Two shells form the forearm of a toy robot. This one faces the body. It hinges on the upper arm and carries a hand that turns all the way round.

Datum: the elbow axis at the seam; y up the arm, z toward the body (mm).

1. Upper arm: its round elbow end, 14.2 across, reaches z 6.2. An O-ring, 7 x 1.5, lies on that face round the pivot and must be squeezed by about a quarter.
2. The pivot passes through a 7.3 hole in the upper arm. The elbow bends forward from straight to 90 degrees; the upper arm is cut back for 42 of them, this shell for the rest.
3. Outer half: 4.4 spigots, 1 long, on the elbow axis and at y -24.6; 2.2 x 6.5 tapping screws from this side.
4. Hand: a 9.2 journal along y, with a groove from y -35.4 to -33.4 between flanges of 13.4 and 14.4. A 1.5 O-ring in it gives the friction.
5. A 20 g pen is held 57 below the elbow.

White; 200,000 a year; indoor use.

A wrist that turns all round and cannot pull out suggests a grooved journal caught between two shells. So the end wall, 1.6 mm thick, drops into the hand's 2 mm groove. Its half bore is 11.7 mm, which leaves a gap of 1.25 mm and squeezes the O-ring by 17%.

At the elbow the shell ends in a round ear, 15.2 mm across. A 6.9 mm sleeve on it passes through the upper arm as the pivot. A 9.6 mm ring round the sleeve stands at z 7.35, 1.15 mm from the upper arm's face, and squeezes that O-ring by 23%. The pen asks only 0.196 N x 57 mm = 11.2 mN m there, plus the weight of forearm and hand.

Both screws sink into wells on this side, out of sight against the body. The shell is ABS, injection moulded, and pulled along the elbow axis, so sleeve and wells need no slides. The notch for the upper arm leans 3 degrees, where the mould halves shut on each other.

The model, in CadQuery:

```python
"""Left forearm inner.

The origin is the upper arm's pivot at the shoulder, so the elbow axis lies at y = -33. The shell is drawn as the right arm's, with z toward the body,
and mirrored at the end: in the result z points away from the body, and the shell lies below z = 0.
"""

import math
import cadquery as cq

WALL = 1.6
DRAFT = 1.0  # degrees, walls
PIN_DRAFT = 0.6  # degrees, bosses and ribs
SHUT_OFF = 3.0  # degrees, edges of notches on which cavity and core shut
FAR = 40  # beyond every shell, along its pull
RING_BORE = 11.7
FACE_GAP = 1.15
FLOOR = 1.3  # under a screw's head
SPIGOT = 1.0  # a boss stands so far into the opposite sleeve
SEAT = SPIGOT + FLOOR  # of a screw, from the seam
SMALL_SCREW = dict(d=2.2, boss=4.4, recess=4.7, sleeve=6.9)
ELBOW = (0, -33)  # below the upper arm's pivot at the shoulder
WRIST = -68.5
ELBOW_BEND = 90
# Rows of y, lowest x, highest x, depth and the exponent of the arch
FOREARM = [(-65.4, -11.3, 11.3, 10.3, 2.8), (-60, -11.3, 11.4, 10.3, 2.8), (-52, -10.4, 11.5, 10.1, 3),
           (-43, -8.6, 11.4, 9.6, 3.2), (-33, -8, 10.6, 9.2, 3.2)]
CUFF = [(-68.2, -11, 11, 9.8, 2.8), (-64.6, -12.4, 12.4, 11.3, 2.8), (-62, -12.3, 12.3, 11.2, 2.8),
        (-60.2, -11.9, 11.9, 10.8, 2.8)]


def polar(at, r, degrees):
    return at[0] + r * math.cos(math.radians(degrees)), at[1] + r * math.sin(math.radians(degrees))


RUB_D = 9.6
ELBOW_W = 6.2
ELBOW_FACE = 9.7  # of the forearm's ears
ELBOW_D = 15.2
ELBOW_SPLIT = 42  # the upper arm's share of the bend
FOREARM_SCREW = (0, -57.6)


def slope(degrees):
    return math.tan(math.radians(degrees))


def turned(profile, at=(0, 0)):
    """A profile of (radius, z) revolved about an upright axis."""
    plane = cq.Plane(origin=(*at, 0), xDir=(0.8, 0.6, 0), normal=(0.6, -0.8, 0))
    return cq.Workplane(plane).polyline(profile).close().revolve(360, (0, 0), (0, 1))


def post(at, d, z0, z1, draft=0.0):
    """A round post of diameter d at z0; a positive draft widens it toward z1."""
    return turned([(0, z0), (d / 2, z0), (d / 2 + abs(z1 - z0) * slope(draft), z1), (0, z1)], at)


def bore(d, y0, y1):
    """A round hole along the y axis, in the seam."""
    plane = cq.Plane(origin=(0, y0, 0), xDir=(0, 0, -1), normal=(0, 1, 0))
    return cq.Workplane(plane).circle(d / 2).extrude(y1 - y0)


def sleeve(at, screw=SMALL_SCREW):
    return post(at, screw["sleeve"], -SPIGOT, FAR, PIN_DRAFT)


def recess(at, screw=SMALL_SCREW, seat=SEAT):
    """The well, clearance hole and spigot socket of a screw."""
    well, hole, socket = screw["recess"] / 2, screw["d"] / 2 + 0.15, screw["boss"] / 2 + 0.08
    return turned([(0, -1), (socket, -1), (socket, seat - FLOOR), (hole, seat - FLOOR), (hole, seat), (well, seat),
                   (well + FAR * slope(PIN_DRAFT), seat + FAR), (0, seat + FAR)], at)


def running(steps):
    """The running total of the steps, from 0."""
    run = [0]
    for step in steps:
        run.append(run[-1] + step)
    return run


def place(run, s):
    """The span of a rising list in which s lies, and the share of the span before it."""
    i = max(k for k, start in enumerate(run[:-1]) if start <= s)
    return i, (s - run[i]) / (run[i + 1] - run[i])


def widest_change(a, b):
    return max(abs(v - u) for u, v in zip(a[1:4], b[1:4]))


def blend(rows):
    """Rows at fine steps, on curves that pass through the given ones and never overshoot them."""
    steps = [math.hypot(b[0] - a[0], widest_change(a, b)) for a, b in zip(rows, rows[1:])]
    rates = [[(v - u) / h for u, v in zip(a, b)] for a, b, h in zip(rows, rows[1:], steps)]
    slopes = [rates[0], *([2 * p * q / (p + q) if p * q > 0 else 0 for p, q in zip(a, b)] for a, b in zip(rates, rates[1:])), rates[-1]]
    fine = []
    for k, h in enumerate(steps):
        for t in (i / math.ceil(h * 8) for i in range(math.ceil(h * 8))):
            fine.append([(1 + 2 * t) * (1 - t) ** 2 * a + t * (1 - t) ** 2 * h * p + t * t * (3 - 2 * t) * b + t * t * (t - 1) * h * q
                         for a, b, p, q in zip(rows[k], rows[k + 1], slopes[k], slopes[k + 1])])
    return [*fine, list(rows[-1])]


def sunk(fine, inset):
    """The rows of a surface that lies so far under the given one."""
    if not inset:
        return fine
    heights, out = [r[0] for r in fine], []
    low, high = heights[0] + inset, heights[-1] - inset
    for h in heights:
        y = low + (high - low) * (h - heights[0]) / (heights[-1] - heights[0])
        near = [(r, math.sqrt(inset**2 - (r[0] - y) ** 2)) for r in fine if abs(r[0] - y) < inset]
        sizes = [s * min(s * r[i] - reach for r, reach in near) for i, s in ((1, -1), (2, 1), (3, 1))]
        out.append([y, *sizes, fine[place(heights, y)[0]][4]])
    return out


def section(row, tilt):
    """The arch at a row. Its feet lie just past the seam, and its sides lean in for draft."""
    y, x0, x1, deep, n = row
    deep += 1
    middle, wide, lean = (x0 + x1) / 2, (x1 - x0) / 2, slope(1.5 * DRAFT) * deep
    fine = []
    for k in range(401):
        t = k * math.pi / 400
        rise = math.sin(t) ** (2 / n) if 0 < k < 400 else 0
        across = math.copysign(abs(math.cos(t)) ** (2 / n), math.cos(t))
        fine.append(cq.Vector(middle + (wide - lean * (rise - 1 / deep)) * across, y + tilt * (deep * rise - 1), deep * rise - 1))
    run = running((b - a).Length for a, b in zip(fine, fine[1:]))
    points = [fine[0]]
    for k in range(1, 14):
        i, t = place(run, run[-1] * k / 14)
        points.append(fine[i] + (fine[i + 1] - fine[i]) * t)
    points.append(fine[-1])
    ways = [cq.Vector(-lean, way * tilt * deep, way * deep).normalized() * (run[-1] / 14) for way in (1, -1)]
    arch = cq.Edge.makeSpline(points, tangents=ways, parameters=list(range(15)), scale=False)
    return cq.Wire.assembleEdges([arch, cq.Edge.makeLine(points[-1], points[0])])


def skin(rows, inset=0.0):
    """One half of a smooth body through rows, with draft on both its ends; with inset, the same under a wall that thick."""
    fine = sunk(blend(rows), inset)
    run = running(math.hypot(b[0] - a[0], 1.5 * widest_change(a, b)) for a, b in zip(fine, fine[1:]))
    count, arches = min(3 * len(rows), 30), []
    for k in range(count + 1):
        i, t = place(run, run[-1] * k / count)
        row = [a + (b - a) * t for a, b in zip(fine[i], fine[i + 1])]
        arches.append(section(row, slope(DRAFT) * (1 - 2 * (row[0] - fine[0][0]) / (fine[-1][0] - fine[0][0]))))
    above_seam = cq.Workplane("XY").box(600, 600, 100, centered=(True, True, False))
    return cq.Workplane(obj=cq.Solid.makeLoft(arches)).intersect(above_seam)


def disc(at, d, z0, z1, inset=0.0):
    """A round boss with a chamfered edge, for the ear at the elbow."""
    r, top = d / 2 - inset, z1 - inset
    edge = r - (top - z0) * slope(DRAFT)
    return turned([(0, z0), (r, z0), (edge, top - 0.9), (edge - 0.9, top), (0, top)], at)


def ring_groove(at, d0, d1, z):
    return turned([(d0 / 2, z + 0.1), (d0 / 2 + 0.3, z - 0.45), (d1 / 2 - 0.3, z - 0.45), (d1 / 2, z + 0.1)], at)


def elbow_wedge(a0, a1, inset):
    """What lies between two planes through the elbow's axis is left free for bending."""
    middle = (a0 + a1) / 2

    def corners(grow):
        tip = polar(ELBOW, grow / math.sin(math.radians((a1 - a0) / 2)), middle + 180)
        return [tip, polar(tip, 30, a0), polar(tip, 45, middle), polar(tip, 30, a1)]

    return (
        cq.Workplane("XY", origin=(0, 0, -1))
        .polyline(corners(inset + 0.01)).close()
        .workplane(offset=FAR + 1)
        .polyline(corners(inset + 0.01 + (FAR + 1) * slope(PIN_DRAFT))).close()
        .loft(ruled=True)
    )


def forearm_body(inset=0.0):
    return (
        skin(FOREARM, inset)
        .union(skin(CUFF, inset))
        .cut(elbow_wedge(100, 180 + ELBOW_BEND - ELBOW_SPLIT, inset))
        .union(disc(ELBOW, ELBOW_D, 0, ELBOW_FACE, inset))
    )


def make_right_forearm_inner():
    cavity = forearm_body(WALL).cut(sleeve(FOREARM_SCREW))
    # The pivot's screw draws the rubbing ring onto the upper arm, and the arm stays as it is set.
    rubbing_ring = post(ELBOW, RUB_D, ELBOW_W + FACE_GAP, FAR, PIN_DRAFT)
    pivot = sleeve(ELBOW).union(rubbing_ring).intersect(forearm_body(WALL / 2))
    return (
        forearm_body()
        .cut(cavity)
        .cut(post(ELBOW, ELBOW_D + 0.35, ELBOW_W + 0.2, -1, SHUT_OFF))
        .cut(bore(RING_BORE, WRIST - 4, WRIST + 3))
        .union(pivot)
        .cut(ring_groove(ELBOW, 6.4, 8.8, ELBOW_FACE))
        .cut(recess(ELBOW))
        .cut(recess(FOREARM_SCREW))
    )


result = make_right_forearm_inner().mirror("XY")
```
